The upper half of our oven's tunnel has three heating zones, each with its own fan and its own temperature up to 300 °C. Design the wall that keeps the air of two neighbouring zones apart.

Datum: the inner face of the tunnel's roof, at mid-width, midway between two zones. The tunnel is a liner of 0.8 mm stainless 304, 328.4 wide inside, with 0.8 mm radii in its upper corners. The zones' inner boxes stand 17.5 mm to either side of the datum. Air returns to the fans through these two gaps. The undersides of the zones' jet plates are 105 mm below the roof, and the tallest parts on the boards pass 128 mm below it.

A fume outlet, 25 mm across, opens in the roof exactly at the datum. It must draw from both zones, and a brush pushed down through it must not jam.

The fans make about 40 Pa. Flux settles on everything. Two per oven, 800 a year.

One flat sheet across the liner separates the two return gaps. It is 328.4 wide, to meet both side walls, and 105 high, from the roof down to the level of the jet plates. That leaves 23 mm above the tallest parts.

Stainless 304, 0.8 thick, matches the liner: the two grow alike and weld easily, and flux wipes off the bare surface. The load is slight. Even the full 40 Pa on 0.0345 m² is 1.4 N.

The fume outlet sits right over the sheet's upper edge, which would halve it and stop a brush. A round notch, 40 wide and 19 deep, clears the 25 mm outlet by 7.5 mm on each side, so both zones feed it. The notch opens about 600 mm² between the zones, under 2% of the wall, so little air crosses.

The corners are rounded to 3 mm, which clears the liner's bends. The sheet is laser-cut, with no folds.

The part in OpenSCAD (millimetres):

```openscad
// Partition. The datum, on the inner face of the tunnel's roof, is at z = 121.2; x runs along the tunnel, y across it.

$fn = 96;

THIN = 0.8;  // the liner and this sheet
FLUE_D = 50;
LINER_W = 330;
UPPER_H = 122;
UPPER_BOX_Z = 17;

height = UPPER_H - UPPER_BOX_Z;

module rounded_rectangle(size, radius) {
    offset(r = radius)
        square([size[0] - 2 * radius, size[1] - 2 * radius], center = true);
}

module partition() {
    rotate([90, 0, 90])
        linear_extrude(THIN, center = true)
            difference() {
                translate([0, UPPER_H - THIN - height / 2])
                    rounded_rectangle([LINER_W - 2 * THIN, height], 3);
                translate([0, UPPER_H])
                    circle(d = FLUE_D - 10);  // leaves the flue's throat free for a brush
            }
}

partition();
```
